- Bearing between a drone's folding aluminium arm and its stainless pin.
- Datum: the arm's side face. A 10 mm bore runs 16 mm in from it, to a slot.
- In the slot, starting 16.3 mm in, a cable roller with a 10.3 mm bore must be carried clear of the pin.
- Pin: 7.92 mm diameter.
- The hinge's fixed cheek stands 1 mm outside the arm's face; the two must not rub.
- Load: 1.8 kN radial at full thrust, with the arm at rest. It turns 85 degrees by hand, unloaded.
- Gritty, wet, seldom greased.
- 1200 a year.

Aluminium turning on stainless would gall, so a bronze sleeve separates them. Phosphor bronze bears the load easily: 1800/(8 x 16) = 14 MPa over the supported length.

The sleeve is turned to 10.04 mm for a press fit in the 10 mm bore, with a tapered end to start it. Its bore is 8 mm. The length of 19 mm is 3 mm more than the arm needs, and that end stands in the slot as the roller's journal.

A 14 mm flange, 0.9 mm thick, fills the gap to the cheek but for 0.1 mm. It takes side loads and centres the arm. Its outer edge is chamfered so that the arm slides in between the cheeks.

The model, in FreeCAD:

```python
"""Hinge bush."""

import FreeCAD as App
import Part
from FreeCAD import Vector

PIVOT_D = 8
LEAD_IN = 0.5
BUSH_D, BUSH_L, BUSH_FLANGE_D, BUSH_FLANGE_T = 10, 19, 14, 0.9


def turned(*profile):
    """A solid of revolution about z from its corners (radius, z)."""
    points = [Vector(r, 0, z) for r, z in profile]
    face = Part.Face(Part.makePolygon(points + points[:1]))
    return face.revolve(Vector(0, 0, 0), Vector(0, 0, 1), 360)


def lead_in(shape, d, *places):
    """Chamfers at the mouths of bores."""
    r = d / 2 + LEAD_IN
    for x, y, z in places:
        shape = shape.cut(Part.makeCone(0, r, r, Vector(x, y, z - r)))
    return shape


def bush_profile():
    r = BUSH_D / 2 + 0.02
    return [(r - 0.3, -BUSH_L), (r, 0.8 - BUSH_L), (r, 0), (BUSH_FLANGE_D / 2, 0), (BUSH_FLANGE_D / 2, BUSH_FLANGE_T - LEAD_IN), (BUSH_FLANGE_D / 2 - LEAD_IN, BUSH_FLANGE_T)]


bush = turned((PIVOT_D / 2, BUSH_FLANGE_T), (PIVOT_D / 2, -BUSH_L), *bush_profile())
bush = lead_in(bush, PIVOT_D - 0.4, (0, 0, BUSH_FLANGE_T))

result = bush
Part.show(result)
```
